Closing the back of a drone's tilting camera case, this lid holds the camera forward and stops the tilt at both ends, where a finger may push on. Take the pivot as x, z along the lens and y upward when level: the case's rim is at z −4.4, 21.6 x 16 mm with 1.6 mm corners and a 1.1 mm wall, with holes for 1.4 x 8 mm screws at (±8.1, 0), the 12 mm square camera ends at z −1, and its three 0.5 mm cores, ending in a wide plug, leave at (4.8, 5.2). With the camera level, a deck lies 4.3 mm above the pivot from 11.5 mm behind it; at 30° up, a fixed rib's top lies 4.2 mm below the pivot, 11.7 to 14.6 mm behind it. Yearly need: 60,000.

The lid does three jobs, so it is one ABS moulding and not a plate with added stops.

It is a shallow tray, 1.8 mm deep, with a 1.1 mm back. Four tabs reach 1.2 mm into the case, 0.1 mm inside its upper and lower walls, and locate it up and down. Sideways they stand 0.5 mm off, and the screws locate it, with 0.1 mm a side in their 1.6 mm holes. A foot, 0.1 mm longer than the tab at each end, joins each tab to the lid's own rim, up to z −4.4. Without it there would be a slit between them 0.1 mm wide and 0.7 mm deep, and the steel blade that forms it would soon break. Two 1.8 mm pegs reach forward to z −1 and hold the camera against the front.

The tilt stop is a tail, 6.4 mm wide, that runs back to z −13.5. Its upper face lies at y 4.3 and meets the deck when level. Its lower edge meets the rib at 30°. It tapers from 2.8 mm at the root, where bending is greatest, to 1.4 mm at the end.

The cores lie in a 2.2 mm notch that is open at the rim, so the plug needn't pass through a hole. Screw posts of 3.6 mm carry the clamping straight to the case.

The model, in CadQuery:

```python
"""Camera lid."""

import cadquery as cq

DRAFT = 0.6
DECK_Z = 30
WALL = 1.2
SHELL = 1.1
PLAY = 0.1                      # a side, where moulded faces slide or are pushed together
BOSS_D = 3.6
FINE_CLEAR_D = 1.6
PIVOT_Z = 24.5
CAM_W = 21.6
CAM_H = 16
CAM_SEAM = -4.4
CAM_BACK = -6.2
CAM_ROUND = 1.6
SENSOR_W, SENSOR_BACK = 12, -1
CAM_SCREW_X, CAM_LEAD, CAM_LEAD_W = 8.1, (4.8, 5.2), 2.2
CAM_TAIL_W, CAM_TAIL_ROOT, CAM_TAIL_T, CAM_TAIL_END = 6.4, 2.8, 1.4, -13.5
CAM_TAIL_TOP = DECK_Z - WALL - PIVOT_Z


def level(z):
    return cq.Workplane("XY", origin=(0, 0, z))


def pad(x0, x1, y0, y1, z0, z1):
    """Extrudes a rectangle from z0 to z1, up or down, narrowing by the draft."""
    return (
        level(z0)
        .center((x0 + x1) / 2, (y0 + y1) / 2)
        .rect(abs(x1 - x0), abs(y1 - y0))
        .extrude(z1 - z0, taper=DRAFT)
    )


def posts(places, d, z0, z1):
    """Round bosses, d across at z0 and narrowing toward z1."""
    return level(z0).pushPoints(places).circle(d / 2).extrude(z1 - z0, taper=DRAFT)


def cam_plan(inset=0):
    return (
        cq.Sketch()
        .rect(CAM_W - 2 * inset, CAM_H - 2 * inset)
        .vertices()
        .fillet(max(CAM_ROUND - inset, 0.5))
        .reset()
    )


CAM_SCREWS = [(CAM_SCREW_X, 0), (-CAM_SCREW_X, 0)]

floor = CAM_BACK + SHELL
lid = (
    level(CAM_SEAM)
    .placeSketch(cam_plan(0.03))
    .extrude(CAM_BACK - CAM_SEAM, taper=2)
    .faces("<Z")
    .edges()
    .fillet(0.8)
)
lid = lid.cut(level(CAM_SEAM).placeSketch(cam_plan(SHELL)).extrude(floor - CAM_SEAM, taper=2))
lid = lid.union(posts(CAM_SCREWS, BOSS_D, floor, CAM_SEAM))
lid = lid.union(posts([(0, s * (SENSOR_W / 2 - 1.4)) for s in (1, -1)], 1.8, floor, SENSOR_BACK))

for s in (1, -1):                                                     # tabs that locate the lid in the housing
    for x in (SENSOR_W / 2 + 0.6, -SENSOR_W / 2 - 3.2):
        lid = lid.union(pad(x, x + 2.6, s * (CAM_H / 2 - SHELL - 1.2), s * (CAM_H / 2 - SHELL - PLAY), floor, CAM_SEAM + 1.2))
        # a foot that joins the tab to the rim, as the slit between them would be too thin to mould
        lid = lid.union(pad(x - 0.1, x + 2.7, s * (CAM_H / 2 - SHELL - 0.6), s * (CAM_H / 2 - SHELL / 2), floor, CAM_SEAM))

# the tail, which meets both stops
root, top = CAM_TAIL_TOP - CAM_TAIL_ROOT, CAM_TAIL_TOP + 0.06
tail_side = (
    cq.Workplane("YZ")
    .polyline([(root, CAM_BACK), (CAM_TAIL_TOP - CAM_TAIL_T, CAM_TAIL_END), (top, CAM_TAIL_END), (top, CAM_BACK)])
    .close()
    .extrude(CAM_W, both=True)
)
tail = pad(-CAM_TAIL_W / 2, CAM_TAIL_W / 2, root, top, CAM_BACK, CAM_TAIL_END).intersect(tail_side)
lid = lid.union(tail)

lid = lid.cut(level(CAM_BACK).pushPoints(CAM_SCREWS).circle(FINE_CLEAR_D / 2).extrude(CAM_SEAM - CAM_BACK))

x, y = CAM_LEAD                                                       # the lead is laid into a notch in the rim
lid = lid.cut(
    level(CAM_BACK)
    .center(x, y + CAM_H / 4)
    .slot2D(CAM_H / 2 + CAM_LEAD_W, CAM_LEAD_W, 90)
    .extrude(CAM_SEAM - CAM_BACK, taper=DRAFT)
)

result = lid
```
